This half of a toy's greased gearbox closes on the other half at a seam; depths run from there, other places from the 2.5 mm wheel axle, which passes through. Inside, the axle is 3.6 mm thick up to depth 9.05 mm, and that shoulder thrusts on this half. It houses a 24 mm flywheel (depth 2.5 to 8.5 mm, 15.9 mm ahead, 19.2 mm up) whose 1.9 mm journal ends at 11.5 mm, and half of a 17.4 mm crown gear on an upright 2.5 mm shaft in the seam, its hub topping out 15.1 mm up and its thrust collar seated 25 mm up. A 2 × 14 mm gear pin, 15.9 mm ahead and 4.5 mm up, starts 4.5 mm beyond the seam; its gear starts at 9.5 mm and pushes the near end sideways with up to 12 N. Two 2.2 × 6.5 mm screws enter 25.2 mm ahead, 12.2 mm down, and 14.2 mm behind, 14.5 mm up, their heads seated 2 mm beyond the seam, over 4.5 mm sockets 0.8 mm deep in the other half; 3.5 mm sockets in the base lie 15 mm behind, 11.5 mm down, and 28.3 mm ahead, 30.5 mm up.

The short gear pin decides this shape. It stops beyond the seam, so a post must reach 9.35 mm into the other half to hold it, ending 0.15 mm short of the gear. The post is 3.8 mm thick at its mouth and widens to 4.1 mm at the wall, passing 0.6 mm below the flywheel's rim. At the root, 12 N × 19 mm on 6.5 mm³ gives 35 MPa. That is close to what ABS bears, and acceptable only as a rare stall load. A 2 mm hole from outside cores the root, so it cools without a sink mark.

The case is moulded in ABS with 1.05 mm walls, which follow the flywheel at 0.6 mm or more and keep the grease in. Shafts run in plain holes, lengthened by bosses outside: 3.65 mm for the axle and a blind 2.5 mm for the journal. Half pegs on the seam fit the base's sockets, and two ears take the screws. Everything comes free along the mould's line; the pegs and the upright shaft's bush lie across it, but the seam halves them.

The model, in CadQuery:

```python
"""Flywheel case. z is the depth from the seam; x runs ahead and y up, from a point 22 mm below the wheel axle."""

import math
import cadquery as cq


def spot(distance, angle, x=0, y=0):
    return x + distance * math.cos(math.radians(angle)), y + distance * math.sin(math.radians(angle))


def slope(angle):
    return math.tan(math.radians(angle))


light_wall = 1.05
draft, shut_draft, rib_draft = 1, 2.5, 0.6
reach = 46  # ribs and bosses run this far from the parting, and end in the wall
play = 0.1
shaft_play = 0.15
gear_play = 0.1  # on the diameter of the bores that set the 8-tooth meshes
lead = 0.3  # lead-in chamfers
screw_length = 6.5
pilot_d = 1.7
post_d = 4.3
spigot = 0.8
axle_height = 22
axle_d = 2.5
module = 0.6
axle_teeth, compound_teeth, pinion_teeth = 47, 41, 8
first_centres = module * (axle_teeth + pinion_teeth) / 2
second_centres = module * (compound_teeth + pinion_teeth) / 2
first_angle, second_angle = 16, 90
axle_at = (0, axle_height)
compound_at = spot(first_centres, first_angle, *axle_at)
flywheel_at = spot(second_centres, second_angle, *compound_at)
gear_pin_d, gear_pin_length, pin_play = 2, 14, 0.04  # it stands still between two blind bores
journal_d = 1.9
axle_gear_x = 9.9
gear_case_x, flywheel_case_x, case_pad = 16.6, 9.6, 0.4  # inside faces and their thrust pads
bearing_depth, bearing_boss_d, bearing_boss = 1.9, 4.6, 2.2
ledge_y, bush_top = 38.4, 47
case = [(-16.3, 5.7, 15.5), (6, 5.7, 14), (31.1, 15, 12), (29.4, 55.1, 13.3), (1.9, 55.1, 12), (1.9, ledge_y), (-16.3, ledge_y, 13)]
case_screws = [(25.2, 9.8), (-14.2, 36.5)]
case_pegs = [(-15, 10.5, -1), (28.3, 52.5, 1)]  # shoulder, height, way
case_peg_d, case_peg_length = 3.4, 2.6
waist_d = 2.5


def outline(points, inset=0):
    """A closed outline through corners (x, y) or (x, y, radius), counterclockwise, with every edge moved inward by inset."""
    corners = [cq.Vector(p[0], p[1]) for p in points]
    drawn = cq.Workplane("XY")
    for i, point in enumerate(points):
        a, b, c = corners[i - 1], corners[i], corners[(i + 1) % len(corners)]
        into, out = (b - a).normalized(), (c - b).normalized()
        inward = cq.Vector(0, 0, 1).cross(into + out)
        corner = b + inward * (inset / (1 + into.dot(out)))
        bend = into.getAngle(out)
        r = point[2] - inset if len(point) > 2 else 0
        leg, rise = r * math.tan(bend / 2), r / math.cos(bend / 2) - r
        start = corner - into * leg
        drawn = drawn.lineTo(start.x, start.y) if i else drawn.moveTo(start.x, start.y)
        if r:
            drawn = drawn.threePointArc(corner + inward.normalized() * rise, corner + out * leg)
    return drawn.close()


def rod(x, y, z0, z1, d, lean=0):
    """A round feature along z, d across at z0."""
    start, way, length = cq.Vector(x, y, z0), cq.Vector(0, 0, math.copysign(1, z1 - z0)), abs(z1 - z0)
    if lean:
        return cq.Solid.makeCone(d / 2, d / 2 - length * slope(lean), length, start, way)
    return cq.Solid.makeCylinder(d / 2, length, start, way)


def upright(profile):
    """A body of revolution about z from its outline (radius, z)."""
    return cq.Workplane("XZ").polyline(profile).close().revolve(360, (0, 0), (0, 1))


def pilot(x, y, z0, z1):
    r = pilot_d / 2
    profile = [(0, z0), (r + lead, z0), (r, z0 + lead), (r - (z1 - z0) * slope(rib_draft), z1), (0, z1)]
    return upright(profile).translate((x, y, 0))


def bore(d, z0, z1):
    """A bore with a lead-in at both ends."""
    r, c = d / 2, lead - 0.1
    return upright([(0, z0), (r + c, z0), (r, z0 + lead), (r, z1 - lead), (r + c, z1), (0, z1)])


def blind_bearing(x, y, mouth, floor, d):
    """A bore with a lead-in at its mouth and a closed floor."""
    r = d / 2
    profile = [(0, mouth), (r + lead - 0.1, mouth), (r, mouth + lead), (r, floor), (0, floor)]
    return upright(profile).translate((x, y, 0))


depth = flywheel_case_x + light_wall
pad = flywheel_case_x - case_pad
ear_top = screw_length + 0.5
case_bearings = [axle_at, flywheel_at]

# Outside of the case
half = outline(case).extrude(depth, taper=draft)
for x, y in case_bearings:
    half = half.union(rod(x, y, depth, depth + bearing_boss, bearing_boss_d, shut_draft))
bush = (
    cq.Workplane("XY")
    .polyline([(0, ledge_y - 0.5), (3, ledge_y - 0.5), (3, bush_top - 0.1), (2.5, bush_top), (0, bush_top)])
    .close()
    .revolve(180, (0, 0), (0, -1))
)
half = half.union(bush)
for shoulder, y, way in case_pegs:
    r, end = case_peg_d / 2, shoulder + way * (case_peg_length - 0.2)
    profile = [
        (shoulder - way * 7.5, 0), (shoulder - way * 7.5, r + 0.9), (shoulder, r + 0.9), (shoulder, r),
        (end - way * lead, r), (end, r - lead), (end, 0),
    ]
    peg = cq.Workplane("XY").polyline(profile).close().revolve(180, (0, 0), (1, 0))
    half = half.union(peg.translate((0, y, 0)))

# Ears for the screws, each tied to the wall
for x, y in case_screws:
    toward = (compound_at[0] / 2 - x, compound_at[1] - y, 0)
    tie = (
        cq.Workplane(cq.Plane(origin=(x, y, 0), xDir=toward, normal=(0, 0, 1)))
        .center(2.25, 0)
        .rect(4.5, 2.4)
        .extrude(ear_top, taper=rib_draft)
    )
    half = half.union(rod(x, y, 0, ear_top, post_d + 0.4, rib_draft)).union(tie)

# The room inside, less the thrust pads
room = outline(case, light_wall).extrude(flywheel_case_x, taper=draft)
for x, y in case_bearings:
    room = room.cut(rod(x, y, pad, reach, bearing_boss_d - 0.2, -rib_draft))
half = half.cut(room)

waist = cq.Solid.makeCylinder(
    (waist_d + shaft_play) / 2, bush_top - ledge_y + 3, cq.Vector(0, ledge_y - 2, 0), cq.Vector(0, 1, 0)
)
half = (
    half.cut(bore(axle_d + shaft_play, pad, depth + bearing_boss).translate((0, axle_height, 0)))
    .cut(waist)
    .cut(blind_bearing(*flywheel_at, pad, flywheel_case_x + bearing_depth + 2 * play, journal_d + gear_play))
)

# The post that carries the compound gear's pin
post_end = -(axle_gear_x - 0.55)
pin_end = gear_pin_length - gear_case_x - bearing_depth
half = (
    half.union(rod(*compound_at, post_end, flywheel_case_x, 3.8, -0.5))
    .cut(blind_bearing(*compound_at, post_end, pin_end + 2 * play, gear_pin_d + pin_play))
    .cut(rod(*compound_at, depth, -1, gear_pin_d, rib_draft))
)

for x, y in case_screws:
    half = half.union(rod(x, y, -spigot, 0, post_d)).cut(pilot(x, y, -spigot, screw_length - 1))

result = half
```
